A tilting steel pan lifts a bed castor. An actuator turns it through a pair of these parts, fixed to the pan's outside.
- Datum: the pan's pivot; x forward, z up, in mm, pan closed.
- The pan's outer face slopes from (-83.5, 6) down to (-52.5, -53), bends with a radius of 9, and runs level at z -53 to x 39.
- The actuator's pin, 10 mm, is at (-96, 18). Its rod end is 12 wide and sits between the two parts.
- The pair takes 2,000 N in any direction in the plane of motion.
- The floor is at z -80; keep 15 clear.
- Wet floors. 240 a year.

An eye welded only to the pan's upper edge would bend the sheet there. I let the lug wrap round the pan's heel and run on beneath it to x 25, so a long weld takes the force and the lug stiffens the bend.

It is a flat plate of 4 mm S355, laser-cut. Around the 10 mm hole 5 mm of steel remains, which for 1,000 N a lug is 25 MPa. Where the lug leaves the pan it is 16 mm wide. The pin is 17 mm away from that point, and the bending gives about 100 MPa at most. From there the web narrows to about 11 mm at the heel.

Under the pan it is a keel, 8 mm deep at the heel and 4 mm at its front end. The lowest point is 19 mm above the floor. The pin's hole is drilled and reamed after welding, in line through both lugs.

The model, in build123d:

```python
"""Scoop lug. It wraps round the pan's heel, which carries the actuator's push as a beam to the side plates at the pan's two ends."""

from build123d import *

PADDLE_T = 4
PADDLE_R = 5
EYE_D = 10
SCOOP_LUG = (-96, 18)
SCOOP_PAN = [(-80, 8), (-50, -49), (39, -49), (106, 31)]
SCOOP_KEEL = (25, 8)  # x where the lug ends under the pan, and its depth at the heel; at its end it is half as deep


def outline(points):
    """A polygon; a third number rounds that corner."""
    with BuildSketch(mode=Mode.PRIVATE) as sketch:
        Polygon(*[p[:2] for p in points], align=None)
        for p in points:
            if len(p) > 2:
                fillet(sketch.vertices().sort_by_distance((p[0], p[1], 0))[0], p[2])
    face = sketch.face()
    return face if face.normal_at().Z > 0 else -face


def holes(spots, d):
    """Round holes in the open sketch."""
    with Locations(*spots):
        Circle(d / 2, mode=Mode.SUBTRACT)


top, foot = Vector(SCOOP_PAN[0]), Vector(SCOOP_PAN[1])
down, sole = (foot - top).normalized(), foot.Y - PADDLE_T
back = top + Vector(down.Y, -down.X) * PADDLE_T
heel = back + down * ((sole - back.Y) / down.Y)
(x, z), (end, depth) = SCOOP_LUG, SCOOP_KEEL
with BuildPart() as part:
    with BuildSketch(Plane.XZ):
        add(outline([(back.X, back.Y), (heel.X, sole, PADDLE_R + PADDLE_T), (end, sole), (end, sole - depth / 2, 2), (heel.X - depth, sole - depth, 12),
                     (x - 10, z - 6, 9), (x - 10, z + 10, 9.5), (x + 10, z + 10, 9)]))
        holes([SCOOP_LUG], EYE_D)
    extrude(amount=PADDLE_T / 2, both=True)

result = part.part
```
